This panel closes the front of a plug-in control card and seats it on a rack's rails. Positions are x from mid-length, y from the lower long edge and depth from the front face, in mm.

- Outline 128.4 x 20; flat back.
- Two press-in sleeves at x ±61.25, y 7.45: shank 4.06 diameter, barb 4.2 diameter from 1.7 deep, end 2.4 deep. They must snap in.
- Five 3 mm lamps at y 8.9, x -24.8, -14.64, 5.68, 15.84 and 26.0, entering from behind.
- A handle on the face, with a 2.9 screw at (51.6, 10) and a square-cornered key at (49.1, 5.5), 2.4 along x, 3.3 along y and 2.3 long. The key must stop it turning. A peg on the key's end, 1.9 diameter and 1.7 long at (49.1, 6), passes through the panel into the block behind.
- An M2.5 countersunk screw from the front at (-49.5, 7.1).
- The handle's 90 N pull passes to a block behind the panel.
- Indoors, 10 to 50 °C; 500 a year.

The panel is mostly a set of accurate holes in a flat plate, so it is milled from 6061-T6, then tumbled and anodised. At 2.5 mm thick, it hides the sleeves' ends by 0.1 mm and the key's by 0.2 mm, and the back stays flat. The key's peg stands out behind, by 1.5 mm, in its hole in the block.

Each sleeve seat is 4.0 mm, a 0.06 mm squeeze, with a 4.4 mm mouth to lead the barb in. A 4.3 mm recess, 0.9 mm deep from behind, leaves 1.6 mm of seat, so the barb opens just past it and catches.

The key's window is 3.4 mm high, 0.1 mm over the key. A cutter leaves 1.1 mm corner radii, so the window is 5.2 mm long and the key's square corners meet only straight sides.

Lamp holes are 4 mm, which gives each soldered lamp 0.5 mm all round to find its hole. The left screw has a 2.8 mm hole and a 5 mm, 90° countersink. The face's outer edges have 0.3 mm chamfers.

The model, in build123d:

```python
"""Front panel. Lies face up, its face at z = 0."""

from build123d import *

GRID = 2.54
M25_CLEAR = 2.8
RAIL_Z = 7.45  # the line of the two sleeve seats
TOP = RAIL_Z - 3.55
PANEL_L, PANEL_W, PANEL_T, PANEL_CHAMFER = 128.4, 20, 2.5, 0.3
RAIL_X, SLEEVE_SEAT, SEAT_MOUTH = 122.5 / 2, 4, 4.4
RECESS_D, RECESS_DEPTH = 4.3, 0.9  # behind each seat, for the sleeve's barb
LAMP_XS = [-24.8 + 4 * GRID * n for n in (0, 1, 3, 4, 5)]
LAMP_AXIS, LAMP_HOLE = 5, 4
LAMP_Z = TOP + LAMP_AXIS
LEFT_SCREW_X, LEFT_SCREW_Z, COUNTERSINK = -49.5, 7.1, 5
HANDLE_X, HANDLE_Z, HANDLE_CLEAR = 51.6, PANEL_W / 2, 3
WINDOW_X, WINDOW_Z, WINDOW_L, WINDOW_W, WINDOW_R = 48.9, 5.5, 5.2, 3.4, 1.1
ON_BASE = (Align.CENTER, Align.CENTER, Align.MIN)
SIDES = (-1, 1)

with BuildPart() as panel:
    Box(PANEL_L, PANEL_W, PANEL_T, align=(Align.CENTER, Align.MIN, Align.MAX))
    chamfer(panel.edges().group_by(Axis.Z)[-1], PANEL_CHAMFER)
    with Locations(*[(x, LAMP_Z) for x in LAMP_XS]):
        Hole(LAMP_HOLE / 2)
    with Locations(*[(s * RAIL_X, RAIL_Z) for s in SIDES]):
        CounterSinkHole(SLEEVE_SEAT / 2, SEAT_MOUTH / 2, counter_sink_angle=90)
        with Locations((0, 0, -PANEL_T)):
            Cylinder(RECESS_D / 2, RECESS_DEPTH, align=ON_BASE, mode=Mode.SUBTRACT)
    with Locations((HANDLE_X, HANDLE_Z)):
        Hole(HANDLE_CLEAR / 2)
    with Locations((LEFT_SCREW_X, LEFT_SCREW_Z)):
        CounterSinkHole(M25_CLEAR / 2, COUNTERSINK / 2, counter_sink_angle=90)
    with BuildSketch(), Locations((WINDOW_X, WINDOW_Z)):
        RectangleRounded(WINDOW_L, WINDOW_W, WINDOW_R)
    extrude(amount=-PANEL_T, mode=Mode.SUBTRACT)

result = panel.part
```
